Design one half of a split wheel rim for a small robot; two identical halves, back to back, make a wheel. We use 320 halves a year, outdoors in wet and grit.

Datum: the wheel's mid-plane, on the axle's axis.
- Tyre: 200 x 50 pneumatic with a tube. Bead seat 92 mm, 38 mm between flanges. Its valve comes inward in the mid-plane, 6.6 mm thick, and turns outboard 30 mm from the axis, 7.6 mm thick.
- Axle: 12 mm seat with a 4 x 4 x 16 key centred on the mid-plane, 1.5 mm proud. A 22 mm shoulder stands 11 mm inboard; a nut on a 20 mm washer clamps from outboard.
- A bearing housing reaches in from inboard: 56 mm across up to 20 mm from the mid-plane, screw heads within 54 mm up to 15 mm, and a 36 mm nose up to 12 mm.

Worst loads on a wheel: 200 N upward, 170 N sideways at the tread, 8 N·m of drive.

The bead seat, bore and mating face must run true to each other, so the half is turned from 6061-T6 bar, then milled and broached. A casting would need the same cuts afterwards.

Each half is 23 mm wide: 19 mm of seat at 92 mm, and a 4 mm flange of 104 mm. The housing decides the inside. The hub is only 11 mm thick, and a 63 mm recess clears the 56 mm housing by 3.5 mm all round. Six bolt bosses, 18 mm high, stand outside that on a 74 mm circle, with 4.5 mm holes for M4 bolts.

Six spokes, 5 mm wide, join hub and rim. The drive puts 8 / 0.006 = 1.3 kN on the key, or 74 MPa over 12 x 1.5 mm, which this alloy bears. Two 3 mm dowel holes line up bores and keyways of both halves. A 9 mm wide notch in the mating face is half of the valve's hole, and the stem turns out between two spokes. All patterns are symmetrical, so one part serves both sides.

The model, in FreeCAD:

```python
"""Rim half. Two go back to back in a tyre; z = 0 is the face where they meet."""

import math
import FreeCAD as App
import Part
from FreeCAD import Vector

SIDES = (1, -1)  # signs for a symmetrical pair
CLEAR = {3: 3.4, 4: 4.5, 5: 5.5, 6: 6.6}  # ISO 273 medium
RIM_D, RIM_HALF, RIM_BORE = 104, 23, 86
RIM_FLANGE = 4
BEAD_D = 92
RIM_HUB, RIM_HUB_D, RIM_BOSS, RIM_BOSS_D, RIM_PCD = 11, 28, 18, 11, 74
SPOKES, SPOKE_W, SPOKE_FILLET = 6, 5, 4.2
RIM_EDGE = 1.5
VALVE_HOLE = 9
DOWEL_D = 3
DOWEL_AT = 10.5
DOWEL_HOLE = 7
KEYWAY_PLAY = 0.05
SPOKE_R = 41.5  # outer end of the windows
BREAK = 0.5  # lead-in chamfers
SHAFT_D = 12
KEY_HUB = 1.8
PARALLEL_KEY_B = 4  # width
DOWEL_HOLES = [(0, s * DOWEL_AT) for s in SIDES]
ORIGIN, Z = Vector(0, 0, 0), Vector(0, 0, 1)


def rims(part, *circles):
    """The round edges of a turned piece at these (diameter, z)."""
    return [e for e in part.Edges if isinstance(e.Curve, Part.Circle) and any(abs(2 * e.Curve.Radius - d) < 0.01 and (e.Curve.Center - Vector(0, 0, z)).Length < 0.01 for d, z in circles)]


def arc(centre, start, end):
    """The shorter arc about centre from start to end."""
    middle = (start - centre) + (end - centre)
    middle.normalize()
    return Part.Arc(start, centre + middle * (start - centre).Length, end).toShape()


def spoke_window():
    """The opening between two spokes, about +x."""
    hub_r, boss_r, f = RIM_HUB_D / 2, RIM_BOSS_D / 2, SPOKE_FILLET
    boss = Vector(RIM_PCD / 2, 0, 0)

    # centres of the corner fillets, with the spoke along +x
    y = SPOKE_W / 2 + f
    at_hub = Vector(math.sqrt((hub_r + f) ** 2 - y ** 2), y, 0)
    at_boss = Vector(boss.x - math.sqrt((boss_r + f) ** 2 - y ** 2), y, 0)
    x = ((SPOKE_R - f) ** 2 - (boss_r + f) ** 2 + boss.x ** 2) / (2 * boss.x)
    at_rim = Vector(x, math.sqrt((SPOKE_R - f) ** 2 - x ** 2), 0)

    # points where the fillets meet the outline
    p1 = at_hub * (hub_r / (hub_r + f))
    p2 = Vector(at_hub.x, SPOKE_W / 2, 0)
    p3 = Vector(at_boss.x, SPOKE_W / 2, 0)
    p4 = boss + (at_boss - boss) * (boss_r / (boss_r + f))
    p5 = boss + (at_rim - boss) * (boss_r / (boss_r + f))
    p6 = at_rim * (SPOKE_R / (SPOKE_R - f))

    # centre, start and end of each arc, anticlockwise round the window
    turn = App.Rotation(Z, -180 / SPOKES)
    side = [(at_hub, p1, p2), (at_boss, p3, p4), (boss, p4, p5), (at_rim, p5, p6)]
    lower = [tuple(turn.multVec(p) for p in points) for points in side]
    upper = [tuple(Vector(p.x, -p.y, 0) for p in (c, end, start)) for c, start, end in reversed(lower)]
    rim_arc = (ORIGIN, lower[-1][2], upper[0][1])
    hub_arc = (ORIGIN, upper[-1][2], lower[0][1])
    arcs = lower + [rim_arc] + upper + [hub_arc]

    edges = []
    for (centre, start, end), following in zip(arcs, arcs[1:] + arcs[:1]):
        edges.append(arc(centre, start, end))
        if (following[1] - end).Length > 0.001:  # the straight side of a spoke
            edges.append(Part.LineSegment(end, following[1]).toShape())
    return Part.Face(Part.Wire(edges))


rim = Part.makeCylinder(BEAD_D / 2, RIM_HALF)
rim = rim.fuse(Part.makeCylinder(RIM_D / 2, RIM_FLANGE, Vector(0, 0, RIM_HALF - RIM_FLANGE))).removeSplitter()
rim = rim.cut(Part.makeCylinder(RIM_BORE / 2, RIM_HALF - RIM_BOSS, Vector(0, 0, RIM_BOSS)))
rim = rim.cut(Part.makeCylinder((RIM_PCD - RIM_BOSS_D) / 2, RIM_HALF - RIM_HUB, Vector(0, 0, RIM_HUB)))
rim = rim.cut(Part.makeCylinder(SHAFT_D / 2, RIM_HALF))
rim = rim.makeFillet(RIM_EDGE, rims(rim, (RIM_D, RIM_HALF), (RIM_D, RIM_HALF - RIM_FLANGE)))
rim = rim.makeChamfer(BREAK, rims(rim, (RIM_BORE, RIM_HALF), (BEAD_D, 0), (SHAFT_D, 0), (SHAFT_D, RIM_HUB)))

window = spoke_window().extrude(Vector(0, 0, RIM_HALF))
bolt_hole = Part.makeCylinder(CLEAR[4] / 2, RIM_HALF, Vector(RIM_PCD / 2, 0, 0))
for i in range(SPOKES):
    rim = rim.cut(window.rotated(ORIGIN, Z, i * 360 / SPOKES))
    rim = rim.cut(bolt_hole.rotated(ORIGIN, Z, (i + 0.5) * 360 / SPOKES))

keyway_w = PARALLEL_KEY_B + KEYWAY_PLAY
rim = rim.cut(Part.makeBox(SHAFT_D / 2 + KEY_HUB, keyway_w, RIM_HUB, Vector(0, -keyway_w / 2, 0)))  # DIN 6885 keyway, D10
for x, y in DOWEL_HOLES:
    rim = rim.cut(Part.makeCylinder(DOWEL_D / 2, DOWEL_HOLE, Vector(x, y, 0)))  # H7
rim = rim.cut(Part.makeBox(12, VALVE_HOLE, VALVE_HOLE / 2, Vector(-RIM_BORE / 2 - 6, -VALVE_HOLE / 2, 0)))  # half of the valve's hole

result = rim.removeSplitter()
Part.show(result)
```
